- Moving surface at the rear of a drone's right wing, for roll control.
- Datum: hinge line, at the flap's outer end. The wing tip lies 354 mm further out.
- Wing profile at the hinge: 12.1 mm thick inboard, 10.7 mm outboard. The trailing edge lies 36 mm behind the hinge inboard, 31.5 mm outboard.
- The wing ends in a hollow arc about the hinge line, radius 6.7 mm inboard and 6.0 mm outboard.
- Three wing lugs, 6 mm wide and 7 mm across, stand 11, 179 and 334 mm from the datum. A 3 mm rod passes through them.
- A 3 mm horn plate enters from below, 61 mm from the datum, between 5 and 17 mm behind the hinge. Its pin is 20 mm below the hinge.
- Pushrod force up to 75 N; air moment about 0.1 N·m.
- Travel 20° up, 15° down.
- One per aircraft, 12 a year.

A light surface is wanted, yet one that takes 75 N at a single horn. Solid, it would be needlessly heavy at the tail of the wing; built up from ribs and film, it would take hours. Sintered PA12 gives a 1 mm skin with solid blocks only where force enters.

It is 350.5 mm long, leaving 2 mm to the flap and 1.5 mm to the tip. The nose is round about the hinge line, so its 0.6 mm gap to the wing stays the same through the whole travel. The trailing edge is 1.2 mm thick, which prints and survives handling.

Blocks 12 mm wide surround the lugs. The middle one has a slot of 6.6 mm, which leaves 0.3 mm on each side. That would be too little at the two outer lugs: they stand up to 168 mm from the middle one, and sintering, true to about 0.3%, can put wing and aileron 0.5 mm out each, 1 mm in all. The two outer slots are therefore 8.6 mm wide, which leaves 1.3 mm on each side of the lug and walls of 1.7 mm in the block; the middle one alone locates the aileron along the span. The tip end lies 173.5 mm from that lug, so the same errors and the lug's 0.3 mm of play can put it 1.3 mm too far out. Across a gap of 1 mm it would jam against the winglet; hence the 1.5 mm. The hinge rod stays 351 mm long: the hinge line slants 3° to the span, so the rod's bore is 350.5 / cos 3° = 351 mm long too, and the rod doesn't stand out into that gap. An 8 mm block holds the horn in a bonded 3.2 mm slot.

A 3.2 mm bore takes the hinge rod from end to end. A second bore of 4.2 mm, 10 mm behind it, connects all the chambers and lets the powder out.

The part in CadQuery (millimetres):

```python
"""Aileron right, in the aircraft's axes: x from the centreline to the right wing, y forward, z up.

The brief's datum, on the hinge line at the flap's outer end, lies at x 1211, y 95.1, z -1.1.
"""

import math
import cadquery as cq


class Foil:
    def __init__(self, x, le, le_z, te, te_z, thick, camber, hinge):
        self.x = x
        self.le, self.le_z = le, le_z
        self.te, self.te_z = te, te_z
        self.thick, self.camber = thick, camber
        self.hinge = hinge


SURFACE_SKIN = 1.0
PLATE = 3
WING = (Foil(365, 215, -1, 5, -15, 31.5, 6, 51), Foil(1565, 225, 6, 82, -3, 21, 4, 113.5))
EDGE = 1.2
RIB_T = 1.6
FLAP_END = 1212
AILERON_LUGS, AILERON_HORN_X = (1222, 1390, 1545), 1272
LUG_PLAYS = {x: 0.3 if x == AILERON_LUGS[1] else 1.3 for x in AILERON_LUGS}  # on each side: the middle lug locates the aileron along the span, and the others float
TIP_GAP = 1.5  # to the winglet
HINGE_ROD_D = 3
LUG_D = 7
LUG_W = 6
HORN_TAB = (-17, -5, -1)
SIDES = (1, -1)


def block(x0, x1, y0, y1, z0, z1, at):
    return (
        cq.Workplane(at)
        .workplane(offset=z0)
        .moveTo((x0 + x1) / 2, (y0 + y1) / 2)
        .rect(x1 - x0, y1 - y0)
        .extrude(z1 - z0)
    )


def foil_at(foils, x):
    a, b = foils
    t = (x - a.x) / (b.x - a.x)

    def between(p, q):
        return p + (q - p) * t

    return Foil(
        x,
        between(a.le, b.le),
        between(a.le_z, b.le_z),
        between(a.te, b.te),
        between(a.te_z, b.te_z),
        between(a.thick, b.thick),
        between(a.camber, b.camber),
        between(a.hinge, b.hinge),
    )


def mean_z(s, y):
    f = (s.le - y) / (s.le - s.te)
    return s.le_z + (s.te_z - s.le_z) * f + 4 * s.camber * f * (1 - f)


def half_thick(s, y):
    """The NACA four-digit thickness, with a trailing edge that can be made."""
    f = max((s.le - y) / (s.le - s.te), 0)
    return 5 * s.thick * (0.2969 * math.sqrt(f) - 0.126 * f - 0.3516 * f ** 2 + 0.2843 * f ** 3 - 0.1036 * f ** 4) + EDGE / 2 * f


def room_end(s, inset):
    """How far aft the hollow inside reaches."""
    return next(s.te + k / 2 for k in range(400) if half_thick(s, s.te + k / 2) > inset + 0.9)


def surface_section(s, inset=0.0):
    """A control surface: a round nose about the hinge, and the foil behind it."""
    end = room_end(s, inset) if inset else s.te
    ys = [s.hinge + (end - s.hinge) * k / 4 for k in range(5)]
    upper, lower = ([(y, mean_z(s, y) + side * (half_thick(s, y) - inset)) for y in ys] for side in SIDES)
    nose = (s.hinge + half_thick(s, s.hinge) - inset, mean_z(s, s.hinge))
    return (
        cq.Workplane("YZ", origin=(s.x, 0, 0))
        .moveTo(*lower[0])
        .threePointArc(nose, upper[0])
        .spline(upper, parameters=list(range(5)))
        .lineTo(*lower[-1])
        .spline(lower[::-1], parameters=list(range(5)))
        .wire()
        .val()
    )


def hinge_frame(foils, x):
    """On the hinge line at x: X along it, Y forward, Z up."""
    here, there = (cq.Vector(s.x, s.hinge, mean_z(s, s.hinge)) for s in (foil_at(foils, x), foil_at(foils, x + 100)))
    along = (there - here).normalized()
    return cq.Plane(origin=here, xDir=along, normal=along.cross(cq.Vector(0, 1, 0)))


def tab_slot(at, y0, y1, top):
    return block(-PLATE / 2 - 0.1, PLATE / 2 + 0.1, y0 - 0.1, y1 + 0.1, -15, top, at)


def loft_between(foils, x0, x1, inset):
    sections = [surface_section(foil_at(foils, x), inset) for x in (x0, x1)]
    return cq.Workplane(obj=cq.Solid.makeLoft(sections, True))


def control_surface(foils, x0, x1, lugs, tabs):
    """A hollow surface, solid where it takes a lug or a horn's tab, with a way through for the powder."""
    hollow = loft_between(foils, x0 + RIB_T, x1 - RIB_T, SURFACE_SKIN)
    for x in lugs:
        hollow = hollow.cut(block(-6, 6, -14, 15, -20, 20, hinge_frame(foils, x)))
    for x in tabs:
        hollow = hollow.cut(block(-4, 4, -20, 15, -20, 20, hinge_frame(foils, x)))

    surface = loft_between(foils, x0, x1, 0).cut(hollow)
    for x in lugs:
        half_w = LUG_W / 2 + LUG_PLAYS[x]
        surface = surface.cut(block(-half_w, half_w, -LUG_D / 2 - 1, 15, -20, 20, hinge_frame(foils, x)))
    for x in tabs:
        surface = surface.cut(tab_slot(hinge_frame(foils, x), *HORN_TAB))

    # the hinge rod's bore and the drain behind it, both along the hinge line
    root, s = hinge_frame(foils, x0), foil_at(foils, (x0 + x1) / 2)
    drain_z = mean_z(s, s.hinge - 10) - mean_z(s, s.hinge)
    bores = (
        cq.Workplane(cq.Plane(origin=root.origin, xDir=root.zDir * -1, normal=root.xDir))
        .workplane(offset=-5)
        .circle((HINGE_ROD_D + 0.2) / 2)
        .moveTo(-drain_z, -10)
        .circle(4.2 / 2)
        .extrude(x1 - x0 + 10)
    )
    return surface.cut(bores)


result = control_surface(WING, FLAP_END + 1, WING[1].x - TIP_GAP, AILERON_LUGS, (AILERON_HORN_X,))
```
